Please design the fixed pivot for a breaker's opening spring. The spring sits on a guide that rocks a few degrees on this pivot at every operation, 10,000 times in all.

Datum is the rear face of a steel plate, 4.76 thick, part of a welded frame that is painted as a whole. The plate has a 14.2 hole for the pivot. The guide's eye is bored 10 and is 20 wide, and its middle must run 30 behind the datum. It has to come off again for service. The spring pushes across the pivot with at most 1.2 kN. Indoor air; 500 a year.

The load hangs 30 from the plate, so the pivot is a cantilever and its weld takes 1,200 x 0.03 = 36 N m. A 14 spigot centres it in the plate's hole, and a collar 23 across stands on the plate and gives the weld a wide ring. S355 is chosen because it welds well, which leaded free-cutting steel doesn't.

The collar is 19.8 long, which puts the guide's middle at 30 with 0.2 of float a side. From there a neck of 9.95 carries the eye. At the neck's root the bending stress is 1,200 x 10.2 / 97 mm³ = 126 MPa.

Beyond the eye a groove, 8 across and 0.9 wide, takes a square snap-on clip, so the guide comes off without tools on a thread. The groove lies outside the load. All of it is turned from bar in one chucking, with 0.7 chamfers at the ends.

Once welded in, the pivot is painted with the frame, but all of it beyond the collar must be masked, and greased instead: the neck, the groove and the tip, over which the eye has to pass. Paint 0.06 thick would bring neck and tip to 9.95 + 0.12 = 10.07, too thick for the eye, and the groove to 0.9 - 0.12 = 0.78, too narrow for the 0.8 clip.

CAD program (build123d, mm):

```python
"""Strut post."""

from build123d import *

ZERO = Vector(0, 0)
T5 = 4.76
RUN = 0.05
FLOAT = 0.2
FRAME_FRONT = -245
PIN_D = 10
CLIP_T = 0.8
STRUT_SPIGOT = 14
STRUT_Y = -215
STRUT_FLATS = 20
STRUT_COLLAR = STRUT_Y - STRUT_FLATS / 2 - FLOAT - FRAME_FRONT


def outline(corners, datum=ZERO):
    """A polygon through (u, v) or (u, v, corner radius), measured from the datum."""
    points = [Vector(c[0], c[1]) - datum for c in corners]
    with BuildSketch() as sketch:
        Polygon(*points, align=None)
        for radius in {c[2] for c in corners if len(c) > 2}:
            rounded = [p for p, c in zip(points, corners) if c[2:] == (radius,)]
            fillet([v for v in sketch.vertices() if any((Vector(v) - p).length < 1e-4 for p in rounded)], radius)
    return sketch.sketch


def half_section(corners, datum=0):
    """The outline (r, z) of a round piece, ready to revolve about z."""
    return Plane.XZ * outline(corners, Vector(0, datum))


def stepped(steps, bore=0, start=0, edge=0.5, mouth=0):
    """Half section of a turned piece from (diameter, length) steps, with chamfers on both ends and both mouths of its bore."""
    corners, z = [], start
    for diameter, length in steps:
        corners += [(diameter / 2, z), (diameter / 2, z + length)]
        z += length
    if edge:
        first, last = corners[0][0], corners[-1][0]
        corners = [(first - edge, start), (first, start + edge), *corners[1:-1], (last, z - edge), (last - edge, z)]
    inside = [(bore / 2, z - mouth), (bore / 2, start + mouth)] if mouth else []
    return half_section([(bore / 2 + mouth, start), *corners, (bore / 2 + mouth, z), *inside])


def clip_groove(diameter):
    """Steps of a pin's end, from its tip to the groove for a square clip."""
    return [(diameter - RUN, 2.5), (diameter - 2, CLIP_T + 0.1)]


def clipped_neck(diameter, grip):
    """Steps of a pin that stands on a shoulder and ends in a square clip."""
    return [(diameter - RUN, grip + 2 * FLOAT), *clip_groove(diameter)[::-1]]


with BuildPart() as post:
    revolve(stepped([(STRUT_SPIGOT, T5), (23, STRUT_COLLAR), *clipped_neck(PIN_D, STRUT_FLATS)], start=-T5, edge=0.7), Axis.Z)

result = post.part
```
